Back half of a toy robot's body; 100,000 a year, indoors. Datum: floor under the centre, y backward from the seam, z up.

- Front half: meets at y 0, 70 wide at z 39. Its 2.3 mm screw bosses end at x ±23.3, y −6, z 50 and x ±26, y 4.5, z 36.3.
- Leg stubs: 15 × 12, x ±23, tops at z 41, walls 1.5; the lower screws pass through them.
- Feet: fixed domes about x ±37.6, 60.4 wide, reaching back to y 38.5, tops at z 32.2; the body is cut out round them.
- Head's neck: 38 × 17.6, with a slot from z 58.6 to 60.6 to hold it by, between two flanges that stand out 2.4 all round.
- Collar round the neck: an oval cone, at its foot (z 60.75) 55.2 wide and from y −27.4 to 24, narrower above; it stands inside the neckline, which keeps it down.
- Arm pegs: 7.6 diameter, each with a 1.5 mm rubber friction ring, x ±32.65, z 55, tipped up 20°, turning 45° each way. Inside the body each peg has a 10 mm flange, 1.8 thick, with a stop lug of 8 mm radius.
- Cell: 32 × 20 × 8, replaceable from behind.
- Cell cover: 35 × 23 about z 44.4, 1.4 thick, flush with the back. Two tongues 4 wide at x ±8 catch under its lower edge; an ear above takes a captive 2.3 × 10 screw at x 0, z 59.
- Charging board, face at y 13.2: USB-C shell 8.94 × 3.26 × 6.8 long at x 5.7; lamp at x −1.2; switch knob 1.5 square, 2 travel, at x −7.2; all z 25.6. Two 2.3 × 6 screws hold the board from the front, at x ±15, z 28.8.
- Load: 7.5 N m fore and aft at the neck.

The part has to trap neck, arms and legs in one closing movement and still give access to the cell. I mould it in ABS, drawn straight backward, with a 2 mm wall. Everything that opens to the back, the bay, panel and screw wells, then comes from the cavity without slides.

A deck about 1.7 mm thick at z 59.6 enters the neck's slot. A web on each side ties it to the upper screw boss, because the 7.5 N m tries to lift it there. A rib at z 41.1 rests on each leg stub. The arm bores are 7.9 mm and flare at the seam, so closing doesn't pinch the arm's friction ring.

The cell bay is 33.2 × 21.2 mm with its floor at y 9. A hatch in that floor lets the supply lead through. The charging panel is sunk to y 20, level with the mouth of the socket. Its slot leaves 0.2 mm round the shell. Screw heads sit in 5 mm wells on 1.3 mm floors.

CAD program (build123d, mm):

```python
"""Torso rear. The whole back"""

import math
from functools import cache
from build123d import *

X, Y, Z = Vector(1, 0, 0), Vector(0, 1, 0), Vector(0, 0, 1)
FRONT, REAR = -1, 1  # the way that each half shell lies from the seam, along Y
SIDES = (1, -1)  # the robot's left and right, along X
DRAFT = 0.7  # degrees, on bosses, ribs and bores
GAP = 0.15  # between mouldings that lie in one another
RIB, THIN_RIB = 1.3, 0.9  # the thin one stands behind glossy faces, where a thicker would sink
LEAD_IN = 0.4  # on pegs, bores and slots that are put together blind
LIP_HIGH, LIP_OUT, LIP_IN = 1.2, 1.05, 1.95  # the seam's lip, and how far under the skin its flanks lie
COVE = 0.6  # the radius of inside corners between walls
SCREW_D = 2.3
SHORT = 6
PILOT_D, CLEAR_D, BOSS_D = 1.85, 2.6, 4.6
WELL_D, WELL_BOSS_D, WELL_FLOOR = 5, 7.4, 1.3
NECK_A = 19
NECK_B = 8.8
NECK_FULL = 3
TORSO_ROWS = [(13.7, 3, 3), (14.3, 9, 8), (16, 16, 14.5), (19, 23, 21), (24, 29.5, 26.5), (31, 33.7, 29.6), (39, 35, 30.6), (48, 34.1, 30.2), (57, 31.6, 29), (64, 28.3, 27.5), (70, 24, 25.5)]  # height, half width, depth of the chest
BACK_SHARE = 0.9  # the back's depth beside the chest's
TORSO_PAST, TORSO_WALL = 0.7, 2
RIM = [(-34, 61.3), (0, 65.6), (34, 65)]  # the neckline from the side: y, z
COLLAR_ROWS = [(60.75, 27.6, -27.4, 24), (73, 22.9, -25.6, 20.6)]  # height, half width, front, rear
DECK_Z, DECK_T, DECK_RIB_X = 59.6, 1.7, 22.4
TORSO_SCREW, LEG_SCREW, TORSO_BOSS_Y = (23.3, 50), (26, 36.3), -6
TORSO_LIPS = [(25, 40, 33.5, 44.5), (0.8, 6, 10, 20)]
CELL_W = 32
CELL_H = 20
BAY_Z, BAY_FLOOR, BAY_PLAY, BAY_WALL, LEDGE = 44.4, 9, 0.6, 1.7, 0.9
COVER_T, COVER_SCREW_Z, COVER_SEAT, COVER_EAR_R, TONGUE_X, TONGUE_W = 1.4, 59, 21.6, 3.8, 8, 4
HATCH_Z, HATCH_SIZE, LEAD_GROOVE = 39, (10, 7), (0.7, 3.6)  # the way of the board's supply lead into the bay, and past the cell's end
CAPTIVE_L = 10
CAPTIVE_NECK = (1.6, 6)
CAPTIVE_ROOM = 3.1
PANEL_Z, PANEL_Y, PANEL_W, PANEL_H = 25.6, 20, 25, 7.6
LAMP_X, LAMP_HOLE = -1.2, 2  # the charging lamp
USB_X = 5.7
USB_W = 8.94
USB_H = 3.26
USB_LONG = 6.8
SLIDE_X = -7.2
SLIDE_KNOB = 1.5
SLIDE_TRAVEL = 2
USB_BOARD_Y = PANEL_Y - USB_LONG
USB_SCREWS = [(s * 15, 28.8) for s in SIDES]
SHOULDER_X = 32.65
SHOULDER_Z = 55
SHOULDER_TIP = 20
SHOULDER_PAD, SHOULDER_PAD_W, PEG_D, PEG_PLAY, PEG_FLANGE_D, PEG_FLANGE_T = 4.4, 12.4, 7.6, 0.3, 10, 1.8
RING_BORE, RING_CORD, RING_GROOVE, RING_SQUEEZE, RING_AT = 7, 1.5, 1.9, 0.25, 2.55  # its groove is in the torso, so that the peg stays thick
STOP_T = 2.6
FOOT_X = 37.6
FOOT_A = 30.2
FOOT_TOE = 47.8
FOOT_HEEL = 38.5
SKIRT_Z = 2.7
BAND_TOP = 11.1
FOOT_TOP = 32.2
STUB_D = 12
STUB_TOP = 41
STUB_WALL = 1.5


def cos(degrees):
    return math.cos(math.radians(degrees))


def sin(degrees):
    return math.sin(math.radians(degrees))


def tan(degrees):
    return math.tan(math.radians(degrees))


SHOULDER = Plane((SHOULDER_X, 0, SHOULDER_Z), x_dir=Y, z_dir=(cos(SHOULDER_TIP), 0, sin(SHOULDER_TIP)))


def facing(y):
    """A plane at this y, seen from the front: its x and y are X and Z, and its normal points forward."""
    return Plane.XZ.offset(-y)


def pair(shape):
    return [shape, shape.mirror(Plane.YZ)]


def post(at, way, d, length, draft=DRAFT):
    """A round bar from this point, where it is d across; it narrows by the draft, and a negative one widens it."""
    plane = Plane(Vector(at), z_dir=way)
    return Solid.make_cone(d / 2, d / 2 - length * tan(draft), length, plane) if draft else Solid.make_cylinder(d / 2, length, plane)


def rib(at, way, across, wide, thick, length, draft=DRAFT):
    """A flat bar from this point, drafted like a post."""
    plane, less = Plane(Vector(at), x_dir=across, z_dir=way), 2 * length * tan(draft)
    return Solid.make_loft([Wire.make_rect(wide, thick, plane), Wire.make_rect(wide - less, thick - less, plane.offset(length))], ruled=True)


def block(xs, ys, zs):
    return Solid.make_box(*(abs(b - a) for a, b in (xs, ys, zs)), Plane(tuple(map(min, (xs, ys, zs)))))


def pilot(at, way, deep):
    """The hole that a screw cuts its thread in, with its lead-in."""
    return post(at, way, PILOT_D, deep, 0.55).fuse(post(at, way, SCREW_D, 0.4, 35))


def well(seat, way, deep):
    """A screw's clearance hole from its seat on, and the sunk well behind its head."""
    return [post(seat, way, CLEAR_D, WELL_FLOOR, 0), post(seat, -way, WELL_D, deep, -DRAFT)]


def loop(points):
    return Wire([Edge.make_spline([Vector(p) for p in points], periodic=True, parameters=list(range(len(points) + 1)))])


def full(angle, power):
    """The point of a superellipse of radius 1 that lies in this direction."""
    r = (abs(cos(angle)) ** power + abs(sin(angle)) ** power) ** (-1 / power)
    return r * cos(angle), r * sin(angle)


def coved(solid, way, radius=COVE):
    """The solid with the rim of its farthest face this way rounded; cut out of a piece, it leaves round inside corners."""
    return solid.fillet(radius, solid.faces().sort_by(Axis((0, 0, 0), way))[-1].edges())


def stretched(solid, x=1, y=1, z=1):
    return solid.transform_geometry(Matrix([[x, 0, 0, 0], [0, y, 0, 0], [0, 0, z, 0]]))


def oval(z, a, front, rear):
    return Wire.make_ellipse(a, (rear - front) / 2, Plane((0, (front + rear) / 2, z)))


@cache
def belly(inset=0.0, side=FRONT):
    """The torso's skin on that side, or a face so far under it, lofted from the bottom up."""
    wires, share = [], BACK_SHARE if side == REAR else 1
    for k, (z, a, b) in enumerate(TORSO_ROWS):
        below, above = TORSO_ROWS[max(k - 1, 0)], TORSO_ROWS[min(k + 1, len(TORSO_ROWS) - 1)]
        out = Vector(above[0] - below[0], below[1] - above[1]).normalized() * inset
        wires.append(loop([((a - out.X) * sin(turn), -side * (TORSO_PAST + (b * share + TORSO_PAST - out.X) * cos(turn)), z - out.Y) for turn in range(0, 360, 20)]))
    return Solid.make_loft(wires)


@cache
def dome(inset=0.0, low=SKIRT_Z):
    """A foot's skin, or a face so far under it: a turned dome on a drafted skirt, stretched to toe and heel."""
    a, high = FOOT_A - inset, FOOT_TOP - BAND_TOP - inset
    with BuildPart() as half:
        with BuildSketch(Plane.XZ):
            with BuildLine():
                arc = [(a * cos(turn), BAND_TOP + high * sin(turn)) for turn in range(0, 91, 15)]
                Spline(*arc, tangents=[(-tan(1), 1), (-1, 0)])
                Polyline(arc[-1], (0, low), (a + tan(1) * (BAND_TOP - low), low), arc[0])
            make_face()
        revolve(axis=Axis.Z, revolution_arc=180)
    heel, toe = (stretched(half.part.solid(), y=(long - inset) / a) for long in (FOOT_HEEL, FOOT_TOE))
    return heel.fuse(toe.rotate(Axis.Z, 180))


def on_skin(skin, x, z, side=FRONT):
    """Where a line along Y meets this skin on that side, and the way out there."""
    return max(skin.find_intersection_points(Axis((x, -100, z), Y)), key=lambda hit: side * hit[0].Y)


def seam_lip(skin, stretches, room=0.0):
    """The front shell's lip along these stretches of the seam; with room, the rear shell's rebate for it."""
    cut = lambda inset: section(Part([skin(inset)]), Plane.XZ).face()
    with BuildSketch(Plane.XZ) as zones:
        for x0, x1, z0, z1 in stretches:
            with Locations(*[(s * (x0 + x1) / 2, (z0 + z1) / 2) for s in SIDES]):
                Rectangle(x1 - x0 + 4 * room, z1 - z0 + 4 * room)
    ring = cut(LIP_OUT - room) - cut(LIP_IN + 5 * room)
    return [Solid.extrude(face, Y * (LIP_HIGH + 2 * room)) for face in (ring & zones.sketch).faces()]


def neck_ring(grow, z):
    return loop([((NECK_A + grow) * u, (NECK_B + grow) * v, z) for u, v in (full(90 + k * 15, NECK_FULL) for k in range(24))])


def neck(grow, z0, z1):
    """The wide, full neck, between two heights."""
    return Solid.extrude(Face(neck_ring(grow, z0)), Z * (z1 - z0))


def under_rim():
    """All that lies under the neckline."""
    return Solid.extrude(Face(Wire.make_polygon([(-45, y, z) for y, z in [(RIM[0][0], 0), *RIM, (RIM[-1][0], 0)]])), X * 90)


def foot_rooms(grow):
    return [dome(-grow).translate(X * s * FOOT_X) for s in SIDES]


def shoulder_bore(side, more=0.0):
    """The peg's bearing and the ring's groove; both flare at the seam, so that closing the torso doesn't pinch the ring."""
    def seat(d, z, length):
        flare = [(-side, d / 2 + LEAD_IN), (0, d / 2 + LEAD_IN), (side * d / 4, d / 2 - d / 12)]
        mouth = Face(Wire.make_polygon([(x, y, z) for x, y in flare + [(x, -y) for x, y in flare[::-1]]]))
        return post((0, 0, z), Z, d, length, 0).fuse(Solid.extrude(mouth, Z * length))

    groove = seat(RING_BORE + 2 * (RING_CORD - RING_SQUEEZE + more), -RING_AT - RING_GROOVE / 2 - more, RING_GROOVE + 2 * more)
    return SHOULDER.location * seat(PEG_D + PEG_PLAY + 2 * more, -SHOULDER_PAD - 1, SHOULDER_PAD + 2).fuse(groove)


def torso_half(side, skin, inside):
    """Either half of the torso, with the deck, shoulder bearings and leg seats that both have."""
    way = Y * side
    deck = rib((0, -side * 0.5, DECK_Z), way, X, 80, DECK_T - 0.1, 35, -0.55)
    with BuildPart() as room:
        add(belly(TORSO_WALL, side))
        add(deck.cut(neck(GAP, DECK_Z - 2, DECK_Z + 2)), mode=Mode.SUBTRACT)
        add(pair(SHOULDER.location * rib((-side * 0.5, 0, 3 - SHOULDER_PAD), X * side, Y, SHOULDER_PAD_W, 6, 16, -DRAFT)), mode=Mode.SUBTRACT)
        # The arm's lug ends its swing flat against this rib, level with the axis
        add(pair(SHOULDER.location * rib((side * (PEG_FLANGE_D / 2 + GAP), STOP_T / 2 + 0.03, -SHOULDER_PAD), X * side, Y, STOP_T, 2 * (PEG_FLANGE_T + GAP), 14, -0.6)), mode=Mode.SUBTRACT)
        # The robot's weight bears on the leg stubs through a rib on each side
        add(pair(rib((LEG_SCREW[0] + 2.5, side, STUB_TOP + 0.1 + THIN_RIB / 2), way, X, 10, THIN_RIB, 25, -0.5)), mode=Mode.SUBTRACT)
        # Beside each end of the neck's flange a web ties the deck to a screw boss; the front one is cut back for the rear's boss
        for y, low in ((0, TORSO_SCREW[1] + WELL_BOSS_D / 2 + 0.2), (TORSO_BOSS_Y, TORSO_SCREW[1] + 1)) if side == FRONT else ((0, TORSO_SCREW[1] + 1),):
            add(pair(rib((DECK_RIB_X, y, (DECK_Z + low) / 2), way, Z, DECK_Z - low, THIN_RIB + 0.1 - 2 * y * tan(0.5), 25, -0.5)), mode=Mode.SUBTRACT)
        add(inside, mode=Mode.SUBTRACT)
    with BuildPart() as half:
        add(skin)
        add(under_rim(), mode=Mode.INTERSECT)
        split(bisect_by=Plane.XZ, keep=Keep.TOP if side == FRONT else Keep.BOTTOM)
        add(room.part, mode=Mode.SUBTRACT)
        add(foot_rooms(GAP), mode=Mode.SUBTRACT)
        add([*pair(shoulder_bore(side)), collar_cone(GAP, 1).cut(deck.translate(Z * 0.02), ear_well(RIB + 0.02), cover_boss(0.02))], mode=Mode.SUBTRACT)
    return half.part


TORSO_SCREWS = [(s * TORSO_SCREW[0], TORSO_BOSS_Y, TORSO_SCREW[1]) for s in SIDES]
LEG_BOSS_Y = STUB_D / 2 - STUB_WALL
LEG_SCREWS = [(s * LEG_SCREW[0], LEG_BOSS_Y, LEG_SCREW[1]) for s in SIDES]
BAY_W, BAY_H = CELL_W + 2 * BAY_PLAY, CELL_H + 2 * BAY_PLAY
BAY_LOW = BAY_Z - BAY_H / 2


def pocket(z, wide, high, corner, y, cove=0.0):
    """A drafted pocket in the back, from its floor at y outward."""
    wires = [Wire.make_rect(wide + more, high + more, Plane((0, y + out, z), x_dir=X, z_dir=Y)) for out, more in ((0, 0), (25, 50 * tan(DRAFT)))]
    room = Solid.make_loft([Face(w).fillet_2d(corner, w.vertices()).outer_wire() for w in wires], ruled=True)
    return coved(room, -Y, cove) if cove else room


def cover_outline(grow):
    with BuildPart() as bar:
        with BuildSketch(facing(BAY_FLOOR)):
            with Locations((0, BAY_Z)):
                RectangleRounded(BAY_W + 2 * (LEDGE + grow), BAY_H + 2 * (LEDGE + grow), 2 + grow)
            with Locations((0, COVER_SCREW_Z - 3)):
                SlotCenterToCenter(6, 2 * (COVER_EAR_R + grow), rotation=90)
        extrude(amount=-25)
    return bar.part.solid()


def tongue_y():
    """The outer face of the cover's tongues, just inside the back's wall."""
    return on_skin(belly(TORSO_WALL, REAR), TONGUE_X + TONGUE_W / 2, BAY_LOW - 2.4, REAR)[0].Y - GAP


def tongue_slots(more=0.0):
    """The core's ways up to the wall, behind which the tongues catch."""
    return pair(rib((TONGUE_X, tongue_y() + GAP / 2, BAY_LOW - 1), -Y, X, TONGUE_W + 0.6 + 2 * more, 3.2 + 2 * more, tongue_y() - BAY_FLOOR + 3, -DRAFT))


def ear_well(grow=0.0):
    """The sunk seat of the cell cover's screw ear, open to the bay."""
    d, seat = 2 * (COVER_EAR_R + GAP + grow) - 0.4, COVER_SEAT - grow
    return post((0, seat, COVER_SCREW_Z), Y, d, 12, -DRAFT).fuse(rib((0, seat, COVER_SCREW_Z - 3), Y, X, d - 0.1, 6, 12, -DRAFT))


def cover_boss(grow=0.0):
    return post((0, COVER_SEAT - CAPTIVE_L - 0.2 - grow, COVER_SCREW_Z), Y, WELL_D + 0.2 + 2 * grow, CAPTIVE_L - 0.3, -1.5)


def cover_hole():
    """Room for the captive screw's thread to lie free in, and the pilot hole beyond."""
    free = CAPTIVE_NECK[1] - WELL_FLOOR
    return [post((0, COVER_SEAT, COVER_SCREW_Z), -Y, CAPTIVE_ROOM, free), pilot((0, COVER_SEAT - free, COVER_SCREW_Z), -Y, CAPTIVE_L - CAPTIVE_NECK[1] + 0.6)]


def lead_groove(more=0.0):
    """The groove in the bay's end wall, for the supply lead."""
    deep, wide = LEAD_GROOVE
    return rib((BAY_W / 2 + deep - 1, BAY_FLOOR, HATCH_Z), Y, X, 2 + 2 * more, wide + 2 * more, 20, -0.5)


def collar_cone(grow=0.0, past=0.0):
    (z0, *low), (z1, *high) = COLLAR_ROWS
    rows = [(z0 + f * (z1 - z0), *(u + f * (v - u) + grow * math.copysign(1, u) for u, v in zip(low, high))) for f in (-past / (z1 - z0), 1)]
    return Solid.make_loft([oval(*row) for row in rows], ruled=True)


seats = [(x, y + WELL_FLOOR, z) for x, y, z in TORSO_SCREWS] + [(x, y + STUB_WALL + WELL_FLOOR, z) for x, y, z in LEG_SCREWS]
usb_bosses = [(x, USB_BOARD_Y, z) for x, z in USB_SCREWS]
inside = [post(Vector(at) - Y * WELL_FLOOR, Y, WELL_BOSS_D, 32, -1) for at in seats] + [post(at, Y, BOSS_D, 16, -1) for at in usb_bosses]
inside += [pocket(BAY_Z, BAY_W + 2 * BAY_WALL, BAY_H + 2 * BAY_WALL, 2.8, BAY_FLOOR - RIB), pocket(PANEL_Z, PANEL_W + 2 * RIB, PANEL_H + 2 * RIB, 3 + RIB, PANEL_Y - RIB)]
inside += [ear_well(RIB), cover_boss()]
with BuildPart() as shell:
    add(torso_half(REAR, belly(0, REAR), inside))
    add([post(at, Y, WELL_BOSS_D, -TORSO_BOSS_Y, -1) for at in TORSO_SCREWS])
    add(cover_outline(GAP).cut(belly(COVER_T + 0.1, REAR)), mode=Mode.SUBTRACT)
    add([pocket(BAY_Z, BAY_W, BAY_H, 1, BAY_FLOOR, COVE), pocket(PANEL_Z, PANEL_W, PANEL_H, 3, PANEL_Y, COVE), ear_well(), lead_groove()], mode=Mode.SUBTRACT)
    add(tongue_slots(), mode=Mode.SUBTRACT)
    add(pair(block((TONGUE_X - TONGUE_W / 2 - 0.3, TONGUE_X + TONGUE_W / 2 + 0.3), (tongue_y(), 35), (BAY_LOW - LEDGE - GAP, BAY_LOW))), mode=Mode.SUBTRACT)
    add([hole for at in seats for hole in well(at, -Y, 35)], mode=Mode.SUBTRACT)
    add([pilot(at, Y, SHORT - 0.4) for at in usb_bosses] + cover_hole(), mode=Mode.SUBTRACT)
    with BuildSketch(facing(PANEL_Y)):
        with Locations((USB_X, PANEL_Z)):
            SlotOverall(USB_W + 0.4, USB_H + 0.4)
        with Locations((SLIDE_X, PANEL_Z)):
            Rectangle(SLIDE_KNOB + SLIDE_TRAVEL + 0.8, SLIDE_KNOB + 0.8)
        with Locations((LAMP_X, PANEL_Z)):
            Circle(LAMP_HOLE / 2)
    extrude(amount=RIB, mode=Mode.SUBTRACT)
    # The supply lead and its flying socket come through the floor of the bay
    with BuildSketch(facing(BAY_FLOOR + COVE)):
        with Locations((BAY_W / 2 - HATCH_SIZE[0] / 2, HATCH_Z)):
            RectangleRounded(*HATCH_SIZE, 2)
        with Locations((BAY_W / 2 + LEAD_GROOVE[0] - 0.1, HATCH_Z)):
            Rectangle(HATCH_SIZE[0] / 2, LEAD_GROOVE[1] - 0.1, align=(Align.MAX, Align.CENTER))
    extrude(amount=COVE + RIB, mode=Mode.SUBTRACT)
    add(seam_lip(belly, TORSO_LIPS, 0.1), mode=Mode.SUBTRACT)

result = shell.part
```
